- Catches the spring latch of a quadcopter's 14.6 kg battery, so that the pack can't lift out in flight or in a hard landing.
- Datum: the middle of the top face of a cross beam; y toward the battery, z up.
- The beam is 25.4 mm wide in y and has M5 threads at x = ±22, y = 0.
- The battery slides straight down past the beam, with its front face at y = 19. Runners on that face start 54 mm either side of the middle.
- The latch's barb is 24 mm wide, centred on x = 0. It stands 5 mm out of the face, and its upper side is at z = -0.3.
- Load: twice the pack's weight, 286 N upward on the barb.
- The position must be adjustable to each pack at assembly.
- Dust and spray. 400 a year.

The barb ends just below the beam's top face, so a flat plate on the beam, reaching out over the barb, is enough. Nothing has to be bent.

The plate is 6061, 3.04 mm thick, laser cut to 64 x 29.2 mm with rounded corners. Its edge stops 0.8 mm short of the battery's face, so the pack slides past and the barb catches over 4.2 mm. At 64 mm wide it also stays clear of the runners.

It overhangs the beam by 5.5 mm, and by 6.75 mm when it is set as far toward the battery as its slots allow. There the load tries to lift the plate off the beam about 17.35 mm ahead of the screws: 286 N x 17.35 mm = 5.0 N m. Across the two slots 82 mm³ of section modulus remains, so that is 61 MPa.

The two slots for the M5 screws are 5.5 mm wide and 7.5 mm long in y, so the plate can move 1.25 mm each way to suit the pack. Round 5.5 mm holes would give only 0.25 mm. In height the barb has just 0.3 mm to spare, and a pack whose barb sits higher than that can't latch under a plate that lies straight on the beam. So up to four stainless shims of 0.25 mm go between the beam and the whole seat of the plate, until the fitted pack's barb has at least its 0.3 mm. They have the same slots, and end at the beam's edge. A barb that sits lower still catches, with that much more play. Tumbling rounds the edges that the barb and fingers meet, and the plate is anodised.

The part in FreeCAD (millimetres):

```python
"""Latch keeper. The barb of the battery's latch springs under its rear edge, the one toward the battery.

The brief's datum, the middle of the beam's top face, is at (0, -325, 0) here; the axes point the same way.
"""

import math
import FreeCAD as App
import Part
from FreeCAD import Vector

FRONT, REAR, LEFT, RIGHT = -1, 1, 1, -1
SIDES = (LEFT, RIGHT)
BEAM_Y = {FRONT: -325, REAR: 250}
GUSSET_T = 3.04
BATTERY_Y = (-306, -177)
KEEPER_SCREW, KEEPER_GAP = 22, 0.8
Z = Vector(0, 0, 1)


def outline(u0, u1, v0, v1, r):
    """A rectangular face with its corners rounded to radius r."""
    centres = [(u1 - r, v0 + r, -90), (u1 - r, v1 - r, 0), (u0 + r, v1 - r, 90), (u0 + r, v0 + r, 180)]
    arcs = []
    for u, v, start in centres:
        angles = [math.radians(start + a) for a in (0, 45, 90)]
        arcs.append([Vector(u + r * math.cos(a), v + r * math.sin(a), 0) for a in angles])
    edges = []
    for i, arc in enumerate(arcs):
        edges.append(Part.Arc(*arc).toShape())
        edges.append(Part.LineSegment(arc[2], arcs[(i + 1) % 4][0]).toShape())
    return Part.Face(Part.Wire(edges))


KEEPER_SPOTS = [(k * KEEPER_SCREW, BEAM_Y[FRONT]) for k in SIDES]
# Slots 5.5 x 7.5: on M5 screws the plate moves 1.25 each way to suit the pack; shims under it set its height.
KEEPER_SLOTS = [outline(x - 2.75, x + 2.75, y - 3.75, y + 3.75, 2.7) for x, y in KEEPER_SPOTS]
KEEPER = outline(-KEEPER_SCREW - 10, KEEPER_SCREW + 10, BEAM_Y[FRONT] - 11, BATTERY_Y[0] - KEEPER_GAP, 4)

part = KEEPER.extrude(Z * GUSSET_T)
for slot in KEEPER_SLOTS:
    part = part.cut(slot.extrude(Z * GUSSET_T))

result = part
Part.show(result)
```
